Two batteries, 42 kg together and 278 x 350 mm in plan, ride in a tracked robot's aluminium hull, and this part holds them level where the hull's bottom drops away beneath their rear half. Measured from the batteries' middle, the flat belly supports it only from 5 mm forward; the hull's sides stand 392 mm apart, 4 mm upright walls are welded on top with their inner faces 141 mm ahead and behind, and three rubber strips, 40 mm wide and 340 mm long, lie across it at -118, 0 and +118 mm. Bumps double the weight, four clamp pads press the batteries down with 300 N apiece, the motors begin 168 mm behind the middle, and 20 are wanted each year.

The load is 42 x 9.81 x 2 = 820 N from the batteries and 4 x 300 = 1,200 N from the clamps, 2,020 N in all, and half of it hangs over open space. A plain plate would sag there, but this one is welded to the hull's sides and to the upright wall near its rear edge, which acts as a deep beam.

That lets it be 4 mm sheet, laser-cut from aluminium 5052-H32 to weld to the hull. It is 392 mm wide to meet both sides. At 300 mm long it stands 5 mm beyond the outer faces of the upright walls, enough for a fillet weld, and stays 18 mm clear of the motors.

The batteries bear only on the rubber strips, so the metal between them can go. Four windows of 72 x 130 mm save about 0.39 kg. They end 3 mm short of the strips, and their 20 mm corner radii avoid sharp notches.

The part in CadQuery (millimetres):

```python
"""Battery floor. Lies on the belly, and carries the batteries' rear ends over the motor well."""

import cadquery as cq

SIDES = (-1, 1)  # right, left
HULL_HALF = 200
WALL = 4
INSIDE = HULL_HALF - WALL
BATTERY = (278, 175, 190)
BATTERY_X = 277
BATTERY_PLAY = 2
BULKHEAD_GAP = BATTERY[0] / 2 + BATTERY_PLAY
BAY_L = 2 * (BULKHEAD_GAP + WALL + 5)
MAT_X = [BATTERY_X + 118 * k for k in (-1, 0, 1)]
BATTERY_Y = BATTERY[1] / 2

openings = (
    cq.Workplane("XY")
    .pushPoints([((x - BATTERY_X) / 2, s * BATTERY_Y) for x in MAT_X[::2] for s in SIDES])
    .rect(72, 130)
    .extrude(WALL)
    .edges("|Z")
    .fillet(20)
)

floor = cq.Workplane("XY").rect(BAY_L, 2 * INSIDE).extrude(WALL).cut(openings)

result = floor
```
